Each arm of our six-rotor sprayer starts with a fixed inner tube that joins the centre frame to the folding joint. Please design that tube. All radii are from the aircraft's centre.

Two split clamps, bored 35 mm and 10 mm wide, grip it at radii 70 and 115. At each, a 4 mm dowel enters from above and another from below, and passes through the wall. The fold joint's socket, bored 35.1 mm, runs from radius 272 to its floor at 305; an M3 bolt crosses it horizontally at 285. Electronics fill the frame out to radius 57. Motor leads run inside, and their 15.6 × 8.2 mm plug must pass.

The rotor at radius 700 lifts up to 97 N. Expect spray, washing and constant vibration. We need 1,200 a year.

Bending peaks at the outer clamp: 97 N × 585 mm = 56.7 N m. The dowel holes sit there too, at the top and bottom of the tube where stress is highest, so that section sets the wall.

With 35 × 1.5 mm tube in 6061-T6, the net section sees about 53 MPa, or some 160 MPa at the hole's edge with a concentration factor of three. A 1 mm wall would give 76 and about 230 MPa, too near yield for a part that vibrates all day. The joint's bolt crosses the 32 mm bore, but below it some 12 mm of height is left over the plug's 15.6 mm width, so the plug, 8.2 mm thick, passes lying flat.

The tube is 243 mm long, from radius 62 to the socket's floor. Dowel holes are 4.1 mm, so the dowels enter without forcing the tube out of line. The 3.1 mm bolt hole is horizontal, near the neutral axis, and close enough for the bolt to set the joint's angle. Standard tube needs only sawing, drilling and deburring, so that no edge cuts the leads, and then anodising against spray and washing.

CAD program (FreeCAD, mm):

```python
"""Stub tube, along x from its inner end, which lies at radius 62 from the aircraft's centre; z is up."""

import FreeCAD as App
import Part
from FreeCAD import Vector

UP = Vector(0, 0, 1)
LEFT = Vector(0, 1, 0)
CLOSE = 3.1  # hole for an M3 bolt that also clocks
ARM_D = 35
STUB_WALL = 1.5
CLAMP_RS = (70, 115)
STUB_R0 = 62
FOLD_R = 315
FOLD_FLOOR = 10
FORK_BOLT_X = 30
STUB_L = FOLD_R - FOLD_FLOOR - STUB_R0


def rod(at, along, d, length):
    return Part.makeCylinder(d / 2, length, at, along)


STUB_HOLES = [(r - STUB_R0, UP, 4.1) for r in CLAMP_RS] + [(STUB_L + FOLD_FLOOR - FORK_BOLT_X, LEFT, CLOSE)]
d = ARM_D
wall = STUB_WALL
length = STUB_L
holes = STUB_HOLES

piece = rod(Vector(0, 0, 0), Vector(1, 0, 0), d, length)
piece = piece.cut(rod(Vector(0, 0, 0), Vector(1, 0, 0), d - 2 * wall, length))
for x, along, size in holes:
    piece = piece.cut(rod(Vector(x, 0, 0) - along * d, along, size, 2 * d))

result = piece
Part.show(result)
```
